In a small unmanned aeroplane, six control surfaces are each moved by a servo through a short link. Design the rigid part of that link; 24,000 are needed a year.

- Servo end: an arm 1.6 mm thick, with a 1.7 mm hole 17 mm from its shaft. The servo gives 0.3 N m, so the link sees up to 18 N in push and pull.
- Other end: a plastic fork with an M1.6 × 0.35 thread. Its rear face lies 16.5 mm from its pin, and the thread is 8.5 mm deep.
- From arm hole to fork pin is 55 mm, to be adjusted in small steps.
- The fork's centre line runs 2.8 mm to one side of the arm's middle plane.
- It must not come off the arm in flight, and should need no extra fastener there.
- It is used outdoors, over wet grass.

The 1.7 mm hole suits a 1.6 mm wire, and a Z-bend keeps the wire in the arm without a clip. I bend it from stainless 304, which needs no coating in the wet.

The cross leg of the Z is 5.6 mm long between centre lines. With 1.6 mm bend radii, 2.4 mm of it stays straight, enough for the 1.6 mm arm. A 6 mm tail stops it from slipping back out. The rod leaves 2.8 mm to the side, in line with the fork. That offset bends the wire: 18 N × 2.8 mm / 0.40 mm³ is about 125 MPa in the plain wire, and about 320 MPa at the thread's 1.17 mm root, so the wire has to be hard-drawn.

The straight leg is 45.5 mm long, with 9 mm of thread at its end. At the nominal length 7 mm sits in the fork and 2 mm remains for adjustment. Half a turn of the fork changes the length by 0.18 mm. As a pinned column the wire would buckle at about 200 N, far above the load.

The model, in CadQuery:

```python
"""Pushrod. A Z-bend for the servo arm and an M1.6 thread for the clevis"""

import cadquery as cq

WIRE_D = 1.6
LINK = 55
JOG = 2.8
ROD_TAIL = 6
ROD_THREAD = 9
CLEVIS_LENGTH = 19
CLEVIS_NOSE = 2.5
ROD_LENGTH = LINK + CLEVIS_NOSE - CLEVIS_LENGTH + ROD_THREAD - 2

path = (
    cq.Workplane("XY")
    .moveTo(-JOG, -ROD_TAIL)
    .lineTo(-JOG, -WIRE_D)
    .tangentArcPoint((-JOG + WIRE_D, 0), relative=False)
    .lineTo(JOG - WIRE_D, 0)
    .tangentArcPoint((JOG, WIRE_D), relative=False)
    .lineTo(JOG, ROD_LENGTH)
)

rod = (
    cq.Workplane("XZ", origin=(-JOG, -ROD_TAIL, 0))
    .circle(WIRE_D / 2)
    .sweep(path)
)

result = rod
```
